- Near half of a robot forearm. It takes the elbow's torque and shows a lamp module. Datum: elbow axis along y, z toward the wrist, this half at −y; mm.
- Elbow body, 39 wide with a 30.5 dome, turns inside this link, 113° forward and 75° back. Forward, the two links fold together on the −x side.
- Servo horn, 20 across, faces y = −21: four M2 threads on a 14 circle, and 3 mm dowel holes between them at two opposite places. Stall 2.9 N m.
- Lamp module 24 x 24 x 14, face at y = −30.5, centre z = 55. USB-C on +x, port on −x; plug body up to 12.35 x 6.5.
- Circuit board behind it, face at y = −14; screws at (18.5, 64.3), (−15.3, 47.8). Its tool socket opens on +x, through y = −16.3 to −13.8 and z = 44 to 64.
- Wrist-end carrier: 42 mm body from z = 69, flange on z = 75, screws at radius 23.5, 225° and 315°; 4 mm pin at 210°.
- Servo hung from that carrier, 34 x 20 x 29: x = −9.5 to 24.5, y = −10 to 10, from z = 69 down to z = 40.
- Far half closes at y = 0.
- 300 a year.

Torque comes first. Screws in clearance holes would let the joint shift, so two dowels carry it: 2.9 / 0.014 = 207 N each, or 17 MPa over 4 mm of nylon. Their holes are reamed to 2.97 mm after printing. The horn sits in a pocket 1 mm deep.

PA12 powder printing forms the rest without a mould. The domed cheek follows a radius of about 29 mm, and the floor falls away to the front to let the elbow bend.

The module slides into a square pocket of 24.2 mm with a raised rim. On +x a funnel, 7.3 x 13.2 mm at the module, passes the largest USB-C plug body; a second funnel serves the port on the other side. Two posts carry the board.

At the wrist end, bosses take the carrier's screws, and a keyway open to the bore takes its pin. Spigots on the two closing bosses locate the far half.

The part in CadQuery (millimetres):

```python
"""Forearm near shell."""

import math
import cadquery as cq

WALL, THIN_WALL = 2.2, 1.8
PLAY = 0.2  # round what is laid into a printed pocket
SEAM = 0.5  # gap between links that move
RIM_RADIUS, BLEND = 1.2, 2
RIB = 2
FAR = 70  # reach of a cut that runs out of the piece
BOSS_D, SPIGOT_D, SPIGOT_H = 7.5, 4.2, 1.2  # closing-screw bosses locate the half shells
PILOT_D, PILOT_DEPTH = 1.7, 6
CLEAR = 2.4
HEAD_ROOM = 4.2
CHAMFER = 0.3
MOUTH = 0.5
DOWEL_TIGHT = 2.97
DOWEL_DEPTH = 5
CHEEK_GAP = 40
HORN_POCKET = 1
HORN_FACE = 5
SERVO_LENGTH, SERVO_WIDTH, SERVO_HEIGHT, SERVO_NOSE = 34, 20, 29, 9.5
CASE_CORNER = 3
HORN_D, HORN_CIRCLE, HORN_DOWELS = 20, 14, (45, 225)
BEARING_WIDTH = 7
BEARING_RISE = 8.5  # from a servo's front face to its bearing; the lead's spiral lies between them
CARRIER_OUTSIDE = 42
COLLAR_RADIUS, COLLAR_ANGLES, COLLAR_DEPTH = 23.5, (225, 315, 45, 135), 7.5  # screws through the J5 carrier's flange
J5_FACE = 69
STOP_PIN_D = 4
STOP_PIN_L = 14
J5_STOP_AT = 30
FOREARM_SEAM, FOREARM_TIP = 75, 28.5
FOREARM_PROFILE = [(29, FOREARM_SEAM), (29.5, 56), (29.3, 38), (27.8, 18), (29, 0)]
FOREARM_FLOOR, FOREARM_FLOOR_RADIUS = [(40, 29.5), (0, 35.5), (-40, 56)], 10  # x, z: the floor falls away underneath
FOREARM_RIDGE, FOREARM_RIDGE_W = [(28, 72), (33, 70), (31.5, 55), (27.5, 38)], 15
CHEEK_BOSS_D, CHEEK_SCREW_SEAT = 22, 25
FOREARM_SCREWS = [(-24, 71), (28.3, 65)]
MODULE, MODULE_T, MODULE_CORNER, MODULE_FACE, MODULE_Z = 24, 14, 2, -30.5, 55
MODULE_RIM, MODULE_SKIRT, MODULE_SKIRT_Y = 27, 33, -21
USB_FUNNEL = [(-26.9, -19.6, 48.9, 62.1), (-27.2, -17.5, 48, 63)]  # at the module and at FUNNEL_X; passes USB Type-C's largest plug body, 12.35 x 6.5
PORT_FUNNEL = [(-25, -20, 55, 65), (-25.5, -18.5, 54, 67)]
FUNNEL_X = 25
TOOL_SLOT_Y, TOOL_SLOT_Z = (-16.3, -13.8), (44, 64)
BRANCH_BOARD_Y = -14
BRANCH_BOARD_EDGE = 22
BRANCH_BOARD_SCREWS = [(18.5, 9.3), (-15.3, -7.2)]  # x, and z from the module's middle


def circle(d, angles=(0, 90, 180, 270)):
    return [(d / 2 * math.cos(math.radians(a)), d / 2 * math.sin(math.radians(a))) for a in angles]


def rods(d, z0, z1, places=((0, 0),)):
    """Cylinders along z at places (x, y)."""
    return cq.Workplane("XY", origin=(0, 0, z0)).pushPoints(places).circle(d / 2).extrude(z1 - z0)


def cross_rods(d, y0, y1, places=((0, 0),)):
    """Cylinders along y at places (x, z)."""
    return cq.Workplane("XZ", origin=(0, y0, 0)).pushPoints(places).circle(d / 2).extrude(y0 - y1)


def block(x, y, z):
    """A box between pairs of coordinates; a single number is a width about the middle."""
    spans = [(-v / 2, v / 2) if isinstance(v, (int, float)) else v for v in (x, y, z)]
    size = [b - a for a, b in spans]
    return cq.Workplane().box(*size, centered=False).translate(tuple(a for a, b in spans))


def mouths(d, places, y, way, size=MOUTH):
    """Cones that chamfer holes whose mouths lie at places (x, z) and open along y."""
    return cq.Compound.makeCompound(
        [
            cq.Solid.makeCone(
                d / 2 - PLAY,
                d / 2 + 3 * size,
                3 * size + PLAY,
                cq.Vector(x, y - way * (size + PLAY), z),
                cq.Vector(0, way, 0),
            )
            for x, z in places
        ]
    )


def ball_ended(profile, tip, wall=0):
    """A round link with a domed end about its pitch axis."""
    points = [(r - wall, z) for r, z in profile]
    return (
        cq.Workplane("YZ")
        .ellipseArc(points[-1][0], tip - wall, 270, 360, startAtCurrent=False)
        .spline(points, tangents=[(0, -1), (0, -1)])
        .moveTo(*points[0])
        .lineTo(0, points[0][1])
        .lineTo(0, wall - tip)
        .wire()
        .revolve(360, (0, 0), (0, 1))
    )


def ridge(outline, width):
    """The raised strip along a link's back."""
    top, crest, middle, foot = outline
    root = top[0] - 10
    return (
        cq.Workplane("XZ", origin=(0, width / 2, 0))
        .moveTo(*foot)
        .lineTo(root, foot[1])
        .lineTo(root, top[1])
        .lineTo(*top)
        .lineTo(*crest)
        .threePointArc(middle, foot)
        .close()
        .extrude(width)
        .edges()
        .filter(lambda e: e.BoundingBox().xmax > top[0] + 1)
        .fillet(RIM_RADIUS)
    )


def elbow_pocket(wall=0):
    """The room between the forearm's cheeks."""
    floor = [(x, z + wall * 1.15) for x, z in FOREARM_FLOOR]
    half_width = CHEEK_GAP / 2 + wall
    return (
        cq.Workplane("XZ", origin=(0, half_width, 0))
        .moveTo(*floor[0])
        .threePointArc(floor[1], floor[2])
        .lineTo(floor[2][0], -FAR)
        .lineTo(floor[0][0], -FAR)
        .close()
        .extrude(2 * half_width)
        .edges("%CIRCLE")
        .fillet(FOREARM_FLOOR_RADIUS + wall)
    )


def cheek_face(profile):
    """How far out a ball-ended cheek stands at its screws."""
    return math.sqrt(profile[-1][0] ** 2 - (HORN_CIRCLE / 2) ** 2)


def funnel(side, rows, wall=0):
    """A flaring recess from the outside to a socket in the lamp module's side."""
    wires = []
    for x, (y0, y1, z0, z1) in zip((MODULE / 2 - 1, FUNNEL_X), rows):
        corners = [
            (y0 - wall, z0 - wall),
            (y1 + wall, z0 - wall),
            (y1 + wall, z1 + wall),
            (y0 - wall, z1 + wall),
        ]
        wires.append(cq.Wire.makePolygon([cq.Vector(side * x, y, z) for y, z in corners], close=True))
    return cq.Solid.makeLoft(wires)


def module_block(size, y0, y1):
    """A block about the lamp module's axis, its corners rounded."""
    z = (MODULE_Z - size / 2, MODULE_Z + size / 2)
    return block(size, (y0, y1), z).edges("|Y").fillet(MODULE_CORNER)


def rounded_square(size):
    return cq.Sketch().rect(size, size).vertices().fillet(MODULE_CORNER + (size - MODULE) / 2)


def foot_edges(body, x, y):
    """Edges where a raised part within x and y meets the link's round skin."""

    def on_skin(edge):
        p = edge.positionAt(0.5)
        return (
            x[0] < p.x < x[1]
            and y[0] < p.y < y[1]
            and 37 < p.z < 74
            and math.hypot(p.x, p.y) < 29.8
        )

    return body.edges().filter(on_skin)


COLLAR_SCREWS, COLLAR_PIN_AT = circle(2 * COLLAR_RADIUS, COLLAR_ANGLES), circle(2 * COLLAR_RADIUS, [J5_STOP_AT + 180])
BRANCH_SCREWS = [(x, MODULE_Z + z) for x, z in BRANCH_BOARD_SCREWS]

collar = FOREARM_SEAM - COLLAR_DEPTH
pin_end = J5_FACE + BEARING_RISE + BEARING_WIDTH - STOP_PIN_L

room = (
    ball_ended(FOREARM_PROFILE, FOREARM_TIP, WALL)
    .cut(elbow_pocket(THIN_WALL))
    .cut(block(2 * FAR, 2 * FAR, (-FAR, CHEEK_BOSS_D / 2)))
    .cut(block(2 * FAR, 2 * FAR, (FOREARM_SEAM - RIB, FAR + FOREARM_SEAM)))
    .cut(rods(BOSS_D, collar, FOREARM_SEAM, COLLAR_SCREWS))
    .cut(rods(BOSS_D, collar, FOREARM_SEAM, COLLAR_PIN_AT))
    .cut(cross_rods(BOSS_D, -FAR, FAR, FOREARM_SCREWS))
    .cut(cross_rods(BOSS_D - 2, -FAR, BRANCH_BOARD_Y, BRANCH_SCREWS))
    .cut(module_block(MODULE_RIM, MODULE_FACE, MODULE_FACE + MODULE_T))
    .cut(funnel(1, USB_FUNNEL, 1.2))
    .cut(funnel(-1, PORT_FUNNEL, 1.1))
)

rim = (
    cq.Workplane("XZ", origin=(0, MODULE_SKIRT_Y, MODULE_Z))
    .placeSketch(
        rounded_square(MODULE_SKIRT),
        rounded_square(MODULE_RIM).moved(cq.Location(cq.Vector(0, 0, MODULE_SKIRT_Y - MODULE_FACE - PLAY))),
    )
    .loft()
)

# the link, its elbow opening rounded all along the skin
body = (
    ball_ended(FOREARM_PROFILE, FOREARM_TIP)
    .cut(elbow_pocket())
    .edges()
    .filter(lambda e: e.geomType() != "CIRCLE" and e.BoundingBox().xlen > 0.1)
    .fillet(RIM_RADIUS)
)
body = foot_edges(body.union(ridge(FOREARM_RIDGE, FOREARM_RIDGE_W)), (20, 40), (-9, 9)).fillet(BLEND)
body = foot_edges(body.union(rim), (-17, 17), (-40, -21)).fillet(BLEND)

body = (
    body.cut(room)
    .cut(rods(CARRIER_OUTSIDE + 2 * PLAY, J5_FACE - PLAY, FOREARM_SEAM))
    .cut(rods(PILOT_D, collar, FOREARM_SEAM, COLLAR_SCREWS))
    .cut(rods(STOP_PIN_D + PLAY, pin_end - SEAM, FOREARM_SEAM, COLLAR_PIN_AT))
)

# the pin's keyway is open to the bore
keyway = block((-COLLAR_RADIUS, 0), STOP_PIN_D + PLAY, (pin_end - SEAM, FOREARM_SEAM))
body = body.cut(keyway.rotate((0, 0, 0), (0, 0, 1), J5_STOP_AT))

# a lengthwise servo hangs from its carrier, clear of the shells
servo_room = (
    block(
        (-SERVO_NOSE - PLAY, SERVO_LENGTH - SERVO_NOSE + PLAY),
        SERVO_WIDTH + 2 * PLAY,
        (J5_FACE - SERVO_HEIGHT - PLAY, J5_FACE + PLAY),
    )
    .edges("|Z")
    .fillet(CASE_CORNER + PLAY)
)

body = (
    body.cut(servo_room)
    .cut(module_block(MODULE + PLAY, MODULE_FACE - 1, MODULE_FACE + MODULE_T + 1))
    .cut(funnel(1, USB_FUNNEL))
    .cut(funnel(-1, PORT_FUNNEL))
    .cut(block((BRANCH_BOARD_EDGE - 0.5, FAR), TOOL_SLOT_Y, TOOL_SLOT_Z))
    .cut(cross_rods(PILOT_D, BRANCH_BOARD_Y, BRANCH_BOARD_Y - PILOT_DEPTH + 0.2, BRANCH_SCREWS))
)

# pocket and screw holes for the horn in the near cheek, and the reamed holes for the dowels that carry the joint's torque
horn_screws = circle(HORN_CIRCLE)
dowels = (
    cq.Workplane(cq.Plane((0, HORN_FACE - HORN_POCKET - CHEEK_GAP / 2, 0), (0, 0, -1), (0, -1, 0)))
    .workplane(offset=HORN_FACE)
    .pushPoints(circle(HORN_CIRCLE, HORN_DOWELS))
    .circle(DOWEL_TIGHT / 2)
    .extrude(DOWEL_DEPTH)
)
body = (
    body.cut(cross_rods(HORN_D + PLAY, -CHEEK_GAP / 2 - HORN_POCKET, 0))
    .cut(mouths(HORN_D + PLAY, [(0, 0)], -CHEEK_GAP / 2, 1, CHAMFER))
    .cut(cross_rods(CLEAR, -FAR, 0, horn_screws))
    .cut(cross_rods(HEAD_ROOM, -FAR, -CHEEK_SCREW_SEAT, horn_screws))
    .cut(mouths(HEAD_ROOM, horn_screws, -cheek_face(FOREARM_PROFILE), -1))
    .cut(dowels)
)

half = body.cut(block(4 * FAR, (0, 2 * FAR), 4 * FAR))

# spigots on the near piece's bosses enter the far piece, which the screws pass
spigots = cross_rods(SPIGOT_D, 0, SPIGOT_H, FOREARM_SCREWS).edges(">Y").chamfer(CHAMFER)

result = half.union(spigots).cut(cross_rods(PILOT_D, SPIGOT_H, SPIGOT_H - PILOT_DEPTH, FOREARM_SCREWS))
```
